This part holds the carbide wheel of a manual glass scriber and keeps it pointing along the cut. Heights count from the wheel's axis.

- Wheel: 3 mm across, 0.65 mm thick, on a loose axle 0.77 x 4.5 mm. The user replaces it with a 1.5 mm hexagon key and a needle.
- Two fixed rods, 5.03 mm apart, guide the part's sides 11 to 17 mm up, as it slides along and vertically.
- Spindle: its shoulder sits at 24.5 mm. Below it is a 2.97 mm spigot, 10 mm long, with a flat facing along the cut, 7 mm down and 1 mm from the axis.
- A spring-loaded flag lies on top. Its 3 mm magnet projects 1 mm, 4 mm from the axis along the cut, and must keep the flag from turning.
- At table level the part passes through a 6 mm lane.
- Loads: 50 N up at the wheel, 20 N against one rod.
- Glass chips, alcohol.
- 300 yearly.

The rods steer the wheel, so the holder is a flat blade, ground to 5.0 mm. It is 13 mm wide, with 12.4 mm of flat between its edge chamfers. The 0.03 mm of play then lets it twist by only 0.03 / 12.4 = 0.14°.

I mill it from 420 stainless and harden it before grinding, because it rubs on the rods at every stroke. This steel is also magnetic, so the flag's magnet holds in a 3.2 mm seat.

The lower end tapers to a 1.2 mm nib radius. The wheel stands out 0.3 mm, and the cut stays in view. A 0.7 mm slit gives the wheel 0.05 mm of play.

The axle hole is 0.8 mm wide and 4.6 mm deep from the back, then 0.5 mm for the needle. A threaded hole 4 mm above takes a screw and washer that shut the axle in. The shorter seat carries 25 / (0.77 x 1.75) = 19 N/mm².

The spindle's M2.5 screw enters through the narrow side, where its 4.7 mm head passes between the rods.

The model, in build123d:

```python
"""Wheel holder."""

from math import cos, radians, tan
from build123d import *

BREAK = 0.3  # broken edges
CUTTER_L, HOLDER_W, HOLDER_T, FLANK_ANGLE, NIB_R = 26, 13, 5, 35, 1.2
WHEEL_D = 3
WHEEL_BORE = 0.8
SLIT_W, SLIT_TOP = 0.7, 2
AXLE_SEAT = 4.6
PUSH_HOLE = 0.5
KEEPER_D = 8
KEEPER_TAPPED = 2.9
KEEPER_DRILLED = 3.7
LOCK_CORE = 2.05
HOLDER_TOP = CUTTER_L - WHEEL_D / 2
SOCKET_D, SOCKET_DEEP, SOCKET_PILOT, SOCKET_DRILLED = 3, 11, 2.85, 12
LOCK_SCREW = 2.5
LOCK_DOWN = 7
FLAG_MAGNET_X = 4
FLAG_MAGNET_SEAT = 3.2
FLAG_MAGNET_DEEP = 1.2
DOWN = (Align.CENTER, Align.CENTER, Align.MAX)


def end_edges(part, axis=Axis.Z):
    groups = part.edges().group_by(axis)
    return groups[0] + groups[-1]


def holder_outline():
    """In (x, z), about the axle: a flat blade that runs to a round nib."""
    half, apex = HOLDER_W / 2, -NIB_R / cos(radians(FLANK_ANGLE))
    shoulder = apex + half * tan(radians(FLANK_ANGLE))
    with BuildSketch() as outline:
        Polygon((0, apex), (half, shoulder), (half, HOLDER_TOP), (-half, HOLDER_TOP), (-half, shoulder), align=None)
        fillet(outline.vertices().sort_by(Axis.Y)[0], NIB_R)
    return outline.sketch


outline = holder_outline()
with BuildPart() as holder:
    with BuildSketch(Plane.XZ):
        add(outline)
    extrude(amount=HOLDER_T / 2, both=True)
    chamfer(end_edges(holder, Axis.Y), BREAK)  # leads the blade along the rods
    with Locations(Location((0, HOLDER_T / 2, 0), (-90, 0, 0))):
        CounterBoreHole(PUSH_HOLE / 2, WHEEL_BORE / 2, AXLE_SEAT)
    with Locations(Location((0, HOLDER_T / 2, KEEPER_D / 2), (-90, 0, 0))):
        CounterBoreHole(LOCK_CORE / 2, LOCK_SCREW / 2, KEEPER_TAPPED, KEEPER_DRILLED)
    with Locations((0, 0, SLIT_TOP)):
        Box(HOLDER_W, SLIT_W, SLIT_TOP + WHEEL_D, align=DOWN, mode=Mode.SUBTRACT)
    with Locations((0, 0, HOLDER_TOP)):
        CounterBoreHole(SOCKET_PILOT / 2, SOCKET_D / 2, SOCKET_DEEP, SOCKET_DRILLED)
    with Locations((FLAG_MAGNET_X, 0, HOLDER_TOP)):
        Hole(FLAG_MAGNET_SEAT / 2, FLAG_MAGNET_DEEP)
    with Locations(Location((HOLDER_W / 2, 0, HOLDER_TOP - LOCK_DOWN), (0, 90, 0))):
        Hole(LOCK_SCREW / 2, HOLDER_W / 2)

result = holder.part
```
